We need the small gear that turns a robot's forearm about its length. It sits on the output face of a strain-wave reducer and drives a hardened wheel on a parallel axis 76.5 mm away.

From the output face: the reducer offers a central 10 mm bore, 5 mm deep, and six M5 threads, 8 mm deep, on a 27 mm circle. The wheel has 62 teeth of module 1.5, 20° pressure angle, and its teeth run from 1 to 13 mm off the face. The centre distance can be trimmed by a few hundredths at assembly.

The wheel takes 31 N m continuously and 65 N m at peak, both ways, at up to 410°/s. Play at the wheel should stay within 5 arcmin. The gears run in grease in a closed housing. Yearly need: 1,000.

Centre distance and module leave one tooth count: 2 × 76.5 / 1.5 − 62 = 40. The tip diameter is 63 mm. The teeth are 14 mm wide, 1 mm past the wheel's on each side, so small axial errors cost no contact.

At peak the tooth force is 65 / 0.0465 = 1.4 kN, about 200 MPa at the root by Lewis over the wheel's 12 mm. Heat-treated 42CrMo4, hardened at the teeth, carries that with reversals. The blank is turned from bar and hobbed; nothing stands above the tooth roots, so the hob runs through.

Play depends on how true the teeth run. A 3 mm pilot is therefore ground to the hardened teeth and pressed into the 10 mm bore with 8 µm. The teeth are thinned by 0.03 mm. With a wheel thinned alike, that is 0.06 / 46.5, or 4.4 arcmin. Six M5 screws pass through 5.5 mm holes and carry the torque by friction.

CAD program (build123d, mm):

```python
"""Roll pinion. It turns about z; the reducer's output face lies at z = 157, and z grows away from the reducer."""

import math
from typing import NamedTuple
from build123d import *

STOCK = 3  # left on cast faces that are machined
LEAD_IN = 0.5
SNUG = 0.008
PITCH = {2.5: 0.45, 3: 0.5, 4: 0.7, 5: 0.8, 6: 1, 8: 1.25, 10: 1.5, 12: 1.75, 16: 2}
CLEAR = {2.5: 2.9, 3: 3.4, 4: 4.5, 5: 5.5, 6: 6.6, 8: 9, 10: 11, 12: 13.5, 16: 18}
WAYS = {"+X": (1, 0, 0), "-X": (-1, 0, 0), "+Y": (0, 1, 0), "-Y": (0, -1, 0), "+Z": (0, 0, 1), "-Z": (0, 0, -1)}
ABOVE = (Align.CENTER, Align.CENTER, Align.MIN)
BELOW = (Align.CENTER, Align.CENTER, Align.MAX)
MIDDLE = (0, 0)
CUT = Mode.SUBTRACT


class Flat(NamedTuple):
    name: str
    way: str
    level: float
    spot: tuple
    size: tuple


class Holes(NamedTuple):
    name: str
    way: str
    level: float
    spots: list
    d: float
    depth: float
    kind: str = "drill"  # drill, tap, ream or sink (flat bottom)
    fine: float = 0  # pitch of a fine thread

    @property
    def pitch(self):
        return self.fine or PITCH[self.d]


class Gear(NamedTuple):
    module: float
    teeth: int
    start: float
    end: float
    shift: float = 0

    @property
    def tip(self):
        return self.module * (self.teeth + 2 + 2 * self.shift)


def polar(r, angle, centre=MIDDLE):
    return centre[0] + r * math.cos(math.radians(angle)), centre[1] + r * math.sin(math.radians(angle))


def circle(d, count, centre=MIDDLE, first=0):
    return [polar(d / 2, first + 360 * k / count, centre) for k in range(count)]


def corners(length, width, centre=MIDDLE):
    return [(centre[0] + i * length / 2, centre[1] + j * width / 2) for i, j in ((-1, -1), (1, -1), (1, 1), (-1, 1))]


def point(way, level, spot=MIDDLE):
    k = "XYZ".index(way[1])
    return (*spot[:k], level, *spot[k:])


def face(way, level, spot=MIDDLE):
    """The place on a face, with its z out of the metal."""
    return Location(Plane(point(way, level, spot), x_dir=WAYS["+Y" if way[1] == "X" else "+X"], z_dir=WAYS[way]))


ROLL_PINION = Gear(1.5, 40, 157, 171)
ROLL_UNIT = {"flange": 79, "case": 63, "pilot": 48, "circle": 71, "flange_t": 10, "length": 37, "out": 38, "out_circle": 27}  # size 17 strain-wave unit
ROLL_PILOT = 10
ROLL_PINION_BLANK = [(0, ROLL_PINION.start - 3), (ROLL_PILOT + SNUG, ROLL_PINION.start - 3, LEAD_IN), (ROLL_PILOT + SNUG, ROLL_PINION.start), (ROLL_PINION.tip, ROLL_PINION.start, LEAD_IN),
                     (ROLL_PINION.tip, ROLL_PINION.end, LEAD_IN), (0, ROLL_PINION.end)]
ROLL_PINION_HOLES = Holes("screw holes", "+Z", ROLL_PINION.end, circle(ROLL_UNIT["out_circle"], 6), CLEAR[5], ROLL_PINION.end - ROLL_PINION.start)
BACKLASH = 0.02  # modules off each gear's teeth: 0.03 mm here and 0.06 mm in the mesh, about 4 minutes of arc at the wheel, which leaves room for teeth 0.05 mm out of round


def corner_arcs(points):
    """(start, end, centre, signed radius) at each of the (u, v) or (u, v, radius) corners; a radius shrinks where its sides are short."""
    spots, count = [Vector(p[:2]) for p in points], len(points)
    sides = [spots[(k + 1) % count] - spots[k] for k in range(count)]
    turns = [math.tan(math.atan2(sides[k - 1].cross(sides[k]).Z, sides[k - 1].dot(sides[k])) / 2) for k in range(count)]
    legs = [abs(t) * p[2] if len(p) > 2 else 0 for p, t in zip(points, turns)]
    room = [min(1, (sides[k].length - 0.1) / (legs[k] + legs[(k + 1) % count] + 1e-9)) for k in range(count)]
    arcs = []
    for k, spot in enumerate(spots):
        leg, way = legs[k] * min(room[k - 1], room[k]), sides[k - 1].normalized()
        r = leg / turns[k] if leg else 0
        arcs.append((spot - way * leg, spot + sides[k].normalized() * leg, spot - way * leg + Vector(-way.Y, way.X) * r, r))
    return arcs


def outline(points):
    """A sketch through (u, v) or (u, v, corner radius) points."""
    arcs = corner_arcs(points)
    with BuildSketch(mode=Mode.PRIVATE) as sketch:
        with BuildLine():
            for (start, end, _, r), following in zip(arcs, arcs[1:] + arcs[:1]):
                if r:
                    RadiusArc(start, end, -r)
                Line(end, following[0])
        make_face()
    return sketch.face()


def box(length, width, centre=MIDDLE, r=0):
    return [(*p, r) if r else p for p in corners(length, width, centre)]


def chamfered(profile):
    """(radius, height) points of a turned profile."""
    plain, out = [Vector(p[0] / 2, p[1]) for p in profile], []
    for k, p in enumerate(profile):
        near = (plain[k - 1], plain[(k + 1) % len(plain)])
        out += [plain[k] + (q - plain[k]).normalized() * p[2] for q in near] if len(p) > 2 else [plain[k]]
    return [(p.X, p.Y) for p in out]


def turn(profile, mode=Mode.ADD):
    revolve(Plane.XZ * outline(chamfered(profile)), Axis.Z, mode=mode)


def core_drill(holes):
    """The drill that goes before a tap or reamer."""
    return round(holes.d - (holes.pitch if holes.kind == "tap" else 0.5 if holes.d > 13 else 0.2) + 0.001, 1)


def core_depth(holes):
    """How deep a tapped or reamed hole is drilled."""
    return holes.depth + (3 * holes.pitch if holes.kind == "tap" else 1)


def cutter(f):
    """The metal that one feature takes away, above its own origin for a flat and below it for a pocket or hole."""
    with BuildPart(mode=Mode.PRIVATE) as room:
        if isinstance(f, Flat):
            Box(*f.size, STOCK + 2, align=ABOVE)
        elif isinstance(f, Holes):
            Cylinder(f.d / 2, f.depth, align=BELOW)
            if f.kind in ("tap", "ream"):
                Cylinder(core_drill(f) / 2, core_depth(f), align=BELOW)
        elif isinstance(f.size, tuple):
            extrude(outline(box(*f.size[:2], r=f.size[2])), f.depth, dir=WAYS["-Z"])
        else:
            Cylinder(f.size / 2, f.depth, align=BELOW)
            if f.fit:
                Cone(f.size / 2, f.size / 2 + LEAD_IN, LEAD_IN, align=BELOW)
    return room.part


def machine(features, places=(Pos(),)):
    """Cuts faces, pockets and holes in the piece that is being built, at each of the places."""
    if features and places:
        add([place * face(f.way, f.level, spot) * room for f in features for room in [cutter(f)] for place in places for spot in (f.spots if isinstance(f, Holes) else [f.spot])], mode=CUT)


def flank(module, teeth, shift=0):
    """(radius, half the tooth's angle) along a 20 degree involute, from root to tip."""
    r, pressure = module * teeth / 2, math.radians(20)
    base, root, tip = r * math.cos(pressure), r - module * (1.25 - shift), r + module * (1 + shift)
    half = module * (math.pi / 2 + 2 * shift * math.tan(pressure) - BACKLASH) / 2 / r + math.tan(pressure) - pressure
    start = max(base, root + module / 4)
    radii = [root] + [start + (tip - start) * (k / 4) ** 1.5 for k in range(5)]
    return [(q, math.degrees(half - math.tan(a) + a)) for q in radii for a in [math.acos(min(base / q, 1))]]


def cut_teeth(gear):
    """Cuts the gaps of a spur gear; a tooth stands on +x."""
    side, step = flank(gear.module, gear.teeth, gear.shift), 360 / gear.teeth
    side.append((side[-1][0] + 0.3, side[-1][1]))
    left, right = [polar(r, a) for r, a in side], [polar(r, step - a) for r, a in side]
    with BuildSketch(mode=Mode.PRIVATE) as gap:
        with BuildLine():
            Spline(left[1:-1])
            Spline(right[1:-1])
            Polyline(left[1], left[0], right[0], right[1])
            Polyline(left[-2], left[-1], right[-1], right[-2])
        make_face()
    with Locations((0, 0, gear.start)), PolarLocations(0, gear.teeth):
        add(Solid.extrude(gap.face(), (0, 0, gear.end - gear.start)), mode=CUT)


profile = ROLL_PINION_BLANK
features = [ROLL_PINION_HOLES]
gear = ROLL_PINION

with BuildPart() as piece:
    turn(profile)
    machine(features)
    if gear:
        cut_teeth(gear)

result = piece.part
```
